- At a robot arm's elbow, one such part on each side ties the joint's shaft to the upper arm's tube.
- Datum: elbow axis; x along the upper arm, z outward from the joint's mid-plane.
- Shaft end: steel hexagon, 33.94 mm across flats, one corner toward x, ending at z = 62.5.
- Tube: 76.2 mm high, starting at x = 107, side face at z = 50.8. A plug inside has M8 threads at x = 118 and 143, 16 mm above and below the centreline.
- The gear case between the two parts ends at z = 50 and turns against them; its barrel is 120 mm across.
- A separate round cover, 120 mm across, is held outside by four M4 screws on a 104 mm circle at 45°.
- Peak torque 400 N m, shared by both sides.
- Outdoors. 200 a year.

Shaft end and tube face lie in parallel planes, so a flat plate can join them. It is laser-cut from 12 mm 6061; the hexagon is broached to 34 mm, leaving 0.06 mm of play, and the screw holes are drilled.

Each plate takes 200 N m. Pressing on half of each flat, at a lever of about 6.5 mm, that is 5.1 kN per flat. Over 9.8 × 10 mm it averages 52 MPa, which 6061 bears easily. The plate's inner face, at 50.8 mm, clears the case by 0.8 mm.

Round the shaft the plate is a 120 mm disc, like the barrel and cover. Toward the tube it narrows to 54 mm, with 40 mm fillets at the change. At the first pair of countersunk M8 screws the section is 58 mm high, and sees about 45 MPa.

Six 22 mm holes save weight under the round cover, which hides them.

CAD program (build123d, mm):

```python
"""Arm cheek. Its inner face lies at z = 0, which is 50.8 mm out from the joint's mid-plane."""

from collections import namedtuple
from math import cos, pi, radians, sin
from build123d import *

CHEEK_T = 12
END_HEX = 34
PLUG_L = 48
PLUG_HOLES = (11, 36)
PLUG_PITCH = 16
FOOT_Y = 64
PLATE_GAP = 1                                   # only for the shoulder's version of this plate; not used here
Worm = namedtuple("Worm", "module d half collar seat bearing tail socket cap pcd screw")
ARM_WORM = Worm(3, 35, 23, 26, 33, (20, 42, 15), 60, 12, 46, 52, 4)
Mesh = namedtuple("Mesh", "worm teeth face offset")
SHOULDER_MESH = Mesh(ARM_WORM, 33, 28, 0)
ARM_MESH = Mesh(ARM_WORM, 30, 28, 18)
Joint = namedtuple("Joint", "mesh r room start end cap")
SHOULDER = Joint(SHOULDER_MESH, 64, 110, 112, 36, 21)
ARM = Joint(ARM_MESH, 60, 101, 107, 27, 5)
Thread = namedtuple("Thread", "pitch clear key head flats bolt nut lock")
M = {3: Thread(0.5, 3.4, 2.5, 5.5, 5.5, 2, 2.4, 4), 4: Thread(0.7, 4.5, 3, 7, 7, 2.8, 3.2, 5), 5: Thread(0.8, 5.5, 4, 8.5, 8, 3.5, 4.7, 6.3),
     6: Thread(1, 6.6, 5, 10, 10, 4, 5.2, 7), 8: Thread(1.25, 9, 6, 13, 13, 5.3, 6.8, 9.2), 10: Thread(1.5, 11, 8, 16, 16, 6.4, 8.4, 11.4)}
CUT = Mode.SUBTRACT


def polar(r, angle):
    return r * cos(radians(angle)), r * sin(radians(angle))


def circle_of(pcd, count, start=0):
    return [polar(pcd / 2, start + 360 * k / count) for k in range(count)]


def facing(axis, at):
    """A plane at that coordinate, looking along the axis; points on it keep the two other coordinates in their order."""
    k = "XYZ".index(axis[1])
    normal = [(1 if axis[0] == "+" else -1) * (i == k) for i in range(3)]
    return lambda u, v: Plane([u, v][:k] + [at] + [u, v][k:], z_dir=normal).location


def outline(points, plane=Plane.XY):
    """A closed sketch through the points; a third number rounds that corner."""
    with BuildSketch() as sketch:
        with BuildLine():
            Polyline(*[p[:2] for p in points], close=True)
        make_face()
        for p in points:
            if len(p) > 2:
                fillet(sketch.vertices().sort_by_distance(p[:2])[0], p[2])
    return plane * sketch.sketch


def slab(points, plane, start, end, mode=Mode.ADD):
    extrude(outline(points, plane.offset(start)), end - start, dir=plane.z_dir, mode=mode)


def profile(*points):
    """Half a turned section from (diameter, z); a third number chamfers that corner."""
    corners, out = [Vector(p[0] / 2, p[1]) for p in points], []
    for k, p in enumerate(corners):
        near = (corners[k - 1], corners[(k + 1) % len(corners)])
        out += [p + (q - p).normalized() * points[k][2] for q in near] if len(points[k]) > 2 else [p]
    return list(dict.fromkeys((round(p.X, 4), round(p.Y, 4)) for p in out))


def sink(face, points, *steps, mode=CUT):
    """A round hole of (diameter, depth) steps at each point of a face."""
    section = profile((0, 0), *[(p[0], -p[1], *p[2:]) for p in steps], *([(0, -steps[-1][1])] if steps[-1][0] else []))
    tool = Solid.revolve(outline(section, Plane.XZ).face(), 360, Axis.Z)
    add([face(*p) * tool for p in points], mode=mode)


def drill(face, points, d, depth):
    sink(face, points, (d, 0), (d, depth))


def countersink(face, points, m, depth):
    sink(face, points, (2.24 * m, 0), (M[m].clear, (2.24 * m - M[m].clear) / 2), (M[m].clear, depth))


def hexagon(flats):
    return circle_of(flats / cos(pi / 6), 6)


def cheek_screws(j):
    return [(j.start + u, s * PLUG_PITCH) for u in PLUG_HOLES for s in (-1, 1)]


def cap_screws(j):
    return circle_of(2 * j.r - 16, 4, 45)


def cheek_radius(j):
    return FOOT_Y - PLATE_GAP if j is SHOULDER else j.r


j = ARM

end = j.start + PLUG_L
with BuildPart() as part:
    with BuildSketch() as sketch:
        Circle(cheek_radius(j))
        add(outline([(0, -j.end - 8), (end, -j.end, 8), (end, j.end, 8), (0, j.end + 8)]))
        fillet([v for v in sketch.vertices() if 0 < v.X < j.r], 40)
    extrude(amount=CHEEK_T)
    slab(hexagon(END_HEX), Plane.XY, 0, CHEEK_T, CUT)
    top = facing("+Z", CHEEK_T)
    countersink(top, cheek_screws(j), 8, CHEEK_T)
    drill(top, cap_screws(j), 4, CHEEK_T)
    drill(top, circle_of(j.r + 16, 6, 30), j.r - 38, CHEEK_T)                           # lightening holes under the hub cap

result = part.part
```
